Spilt wax leaves a heated aluminium plate through one drain and must land in a drawer below, without wetting the heater or wires in between.

- Depths are in mm below the plate's underside, on the drain's axis.
- The drain is an M8 x 1 hole, 10 long, that opens above into the floor of a groove. Nothing may stand up in that groove.
- Beside the drain, a sensor's clamp begins 9 from the axis.
- A warm sheet hood crosses the axis at a depth of 28 to 30, with a hole of 10.
- The drawer's back wall passes at a depth of 33.3 whenever the drawer is pulled.
- Wax arrives by gravity alone, at 55 to 70 °C; the plate can reach 99 °C.
- Ethanol and wax remover run through it.
- Quantity: 300 a year.

The length is settled by two neighbours. Wax must fall clear of the hood, whose underside is 30 down, and the drawer's back passes at 33.3. The tip ends at 31, so it drips 1 below the hood and clears the drawer by 2.3.

The spout is turned from 13 mm hexagon bar in 303 stainless, which cuts freely and needs no coating against wax and cleaners. The bar's own flats take the spanner. Over corners they measure 15, which leaves 1.5 to the sensor's clamp.

The M8 x 1 thread ends 10 above the seat, level with the groove's floor; any longer, it would dam the last wax. A relief 2 long under the thread lets the hexagon seat flat on the plate.

The bore is 4.5 right through. At the 6.6 relief that leaves a wall of (6.6 - 4.5) / 2 = 1.05, the thinnest place. The tip is 8 across and passes the hood's hole with 1 all round.

The model, in OpenSCAD:

```openscad
// Spout.

$fn = 96;

PLATE_T = 19;
GUTTER_DEPTH = 9;
JET_THREAD = 8;
JET_THREAD_L = PLATE_T - GUTTER_DEPTH;
JET_HEX = 13;
JET_HEX_H = 8.5;
SPOUT_L = 31;
SPOUT_TIP_D = 8;
SPOUT_BORE = 4.5;

neck_h = 2;
neck_r = JET_THREAD / 2 - 0.7;
chamfer = 0.5;
eps = 0.01;

module hex() {
    translate([0, 0, -JET_HEX_H])
        cylinder(r = JET_HEX / 2 / cos(30), h = JET_HEX_H, $fn = 6);
}

// tip, neck and chamfered thread, turned in one piece
module body() {
    rotate_extrude()
        polygon([
            [0, -SPOUT_L],
            [SPOUT_TIP_D / 2, -SPOUT_L],
            [SPOUT_TIP_D / 2, 0],
            [neck_r, 0],
            [neck_r, neck_h],
            [JET_THREAD / 2, neck_h],
            [JET_THREAD / 2, JET_THREAD_L - chamfer],
            [JET_THREAD / 2 - chamfer, JET_THREAD_L],
            [0, JET_THREAD_L]
        ]);
}

difference() {
    union() {
        hex();
        body();
    }
    translate([0, 0, -SPOUT_L - eps])
        cylinder(d = SPOUT_BORE, h = SPOUT_L + JET_THREAD_L + 2 * eps);
}
```
